In a servo's folded gear train, this wheel takes up to 0.45 N m from an 11-tooth pinion (module 0.3, 20 degrees, shift +0.55) at 9.0 mm centres and hands it to a 9-tooth pinion of module 0.4 on its own axis, whose teeth are ground down at one end to a 4.03 mm stub. A fixed tower 7.2 mm across stands on that axis and rises 5.9 mm above the gear floor. Measured from the same floor, the driver's own wheel of 14.7 mm lies between 0.35 and 1.15 mm, and the driving teeth between 1.15 and 2.95 mm; from 3.0 mm up a pinion of 7 mm turns on the driver's axis, and from 8.2 mm a wheel of 14.7 mm. Make 5,000 a year, to run in grease at 1,200 rpm.

The teeth are wanted low down, but the axis is blocked there by the tower. So the wheel becomes a bell: teeth round its mouth, and a hub above the tower's top.

Centres of 9.0 mm at module 0.3 make 60 teeth in all, which leaves 49 here. The rim is 14.95 mm across and 1.3 wide. It starts 0.25 mm above the driver's own wheel and ends 0.3 mm below the 7 mm pinion, either of which it would otherwise hit. Above the rim the bell narrows to 9.6 mm and passes that pinion with 0.7. Inside it is 8 mm wide, 0.4 clear of the tower all round, with a wall of 0.8.

The bell is 6.5 mm high and stays 0.3 under the wheel above. Its 1.6 mm web has a ground 4 mm bore, pressed on the pinion's stub 0.03 tight. I turn it from 16MnCr5 bar, hob the teeth and case-harden it.

The model, in FreeCAD:

```python
"""Second wheel. A bell that hangs over the tower, with its teeth round the mouth.

z = 0 is the mouth, 1.4 mm above the gear floor; second_z and bell_top_z count from the case's underside, 23 mm below that floor.
"""

import math
import FreeCAD as App
import Part
from FreeCAD import Vector

fast_backlash = 0.025
pressure_angle = 20
second_wheel_teeth = (0.3, 49, -0.55, 14.95, fast_backlash)
second_z = 24.4
second_wheel_t = 1.3
second_bore_d = 4
bell_d, bell_inside_d, bell_top_z, bell_web = 9.6, 8, 30.9, 1.6
lead_in = 0.2


def polar(r, angle):
    return Vector(r * math.cos(angle), r * math.sin(angle), 0)


def spline(points):
    curve = Part.BSplineCurve()
    curve.interpolate(points)
    return curve.toShape()


def gear_plan(teeth):
    """Involute spur teeth with round roots, one of them on +x."""
    module, count, shift, tip_d, backlash = teeth
    pressure, step = math.radians(pressure_angle), 2 * math.pi / count
    pitch_r = module * count / 2
    base_r, tip_r = pitch_r * math.cos(pressure), tip_d / 2
    working_r = pitch_r - module * (1 - shift)
    root_r, foot_r = working_r - module / 4, max(working_r, base_r)

    def flank(r, side):
        roll = math.acos(min(1, base_r / r))
        at_pitch = (math.pi / 2 + 2 * shift * math.tan(pressure) - backlash / module) / count
        half_tooth = at_pitch + math.tan(pressure) - pressure - math.tan(roll) + roll
        return polar(r, side * (step / 2 - half_tooth))

    # one gap, centred on +x, and the tip of the tooth after it
    radii = [foot_r + (tip_r - foot_r) * (k / 5) ** 2 for k in range(6)]
    gap = [spline([flank(r, -1) for r in reversed(radii)])]
    if foot_r > working_r:
        gap.append(Part.LineSegment(flank(foot_r, -1), flank(working_r, -1)).toShape())
    gap.append(Part.Arc(flank(working_r, -1), Vector(root_r, 0, 0), flank(working_r, 1)).toShape())
    if foot_r > working_r:
        gap.append(Part.LineSegment(flank(working_r, 1), flank(foot_r, 1)).toShape())
    gap.append(spline([flank(r, 1) for r in radii]))
    tip_start = flank(tip_r, 1)
    tip_end = polar(tip_r, step - math.atan2(tip_start.y, tip_start.x))
    gap.append(Part.Arc(tip_start, polar(tip_r, step / 2), tip_end).toShape())

    edges = []
    for i in range(count):
        angle = math.degrees(step) * (i + 0.5)
        edges += [e.rotated(Vector(0, 0, 0), Vector(0, 0, 1), angle) for e in gap]
    return Part.Face(Part.Wire(edges))


height = bell_top_z - second_z
wheel = Part.makeCylinder(bell_d / 2, height)
wheel = wheel.makeChamfer(lead_in, [e for e in wheel.Edges if abs(e.CenterOfMass.z - height) < 1e-4])
wheel = wheel.fuse(gear_plan(second_wheel_teeth).extrude(Vector(0, 0, second_wheel_t)))
wheel = wheel.cut(Part.makeCylinder(bell_inside_d / 2, height - bell_web))
wheel = wheel.cut(Part.makeCylinder(second_bore_d / 2, height))

result = wheel.removeSplitter()
Part.show(result)
```
